A servo in a drone's outer wing rib drives a turning wing tip through a GT2 belt, 2 mm pitch and 6 mm wide; this part puts the servo's motion into the belt, at the same speed as a 20-tooth pulley at the other end. Measured outward from the rib's face, the servo's 4.8 mm, 20-tooth spline ends at 3.5 mm, and a ball bearing on the same axis, 3 mm in bore, lies from 9 to 12 mm and takes a 3 × 8 mm steel pin that must turn with the part. The peak torque is 0.35 N m, and nothing else stands within 12 mm of the axis. The yearly need is six.

Equal speed means 20 teeth. The belt then pulls 0.35/0.00637 = 55 N at peak, too much to hang on a servo's output alone, so the part has to join the spline at one end to the bearing's pin at the other.

Resin printing forms belt teeth and spline in one piece, standing on its axis. Six a year would not pay for a mould or a special cutter.

The pulley is 8 mm wide and has 0.5 mm free at each end of its 9 mm space. Two 0.8 mm flanges, 15 mm across, leave a 6.4 mm lane for the belt. The spline socket is 3 mm deep with 0.03 mm of clearance, and about 2.9 mm of resin remains between it and the tooth roots. A 3.1 mm bore takes the pin with a film of glue. It opens into the socket, so air and spare glue can escape.

The part in CadQuery (millimetres):

```python
"""Drive pulley. z points outward from its inner end, which lies 0.5 mm off the rib's face."""

import math
import cadquery as cq

SPLINE = 4.8
TEETH = 20
BELT_PITCH = 2
FLANGE_D = 15
FLANGE_T = 0.8
LANE = 6.4
PULLEY_R = TEETH * BELT_PITCH / math.tau - 0.254
PULLEY_W = LANE + 2 * FLANGE_T
BOND = 0.05  # the glue line in a printed seat


def polar(r, degrees):
    a = math.radians(degrees)
    return (r * math.cos(a), r * math.sin(a))


def spline(grow):
    points = [polar(SPLINE / 2 - 0.3 * (k % 2) + grow, k * 9) for k in range(40)]
    return cq.Workplane("XY").polyline(points).close()


def pulley_blank():
    flange = cq.Workplane("XY").circle(FLANGE_D / 2).extrude(FLANGE_T)
    return (
        cq.Workplane("XY")
        .circle(PULLEY_R)
        .extrude(PULLEY_W)
        .polarArray(PULLEY_R, 0, 360, TEETH)
        .slot2D(1.5, 1.15)
        .cutBlind(PULLEY_W)
        .union(flange)
        .union(flange.translate((0, 0, PULLEY_W - FLANGE_T)))
    )


result = (
    pulley_blank()
    .cut(spline(0.03).extrude(3))  # the servo's 20-tooth spline
    .faces(">Z")
    .workplane(origin=(0, 0, PULLEY_W))
    .hole(2 * (1.5 + BOND))  # for the pin; open to the spline, so that air and glue get out
)
```
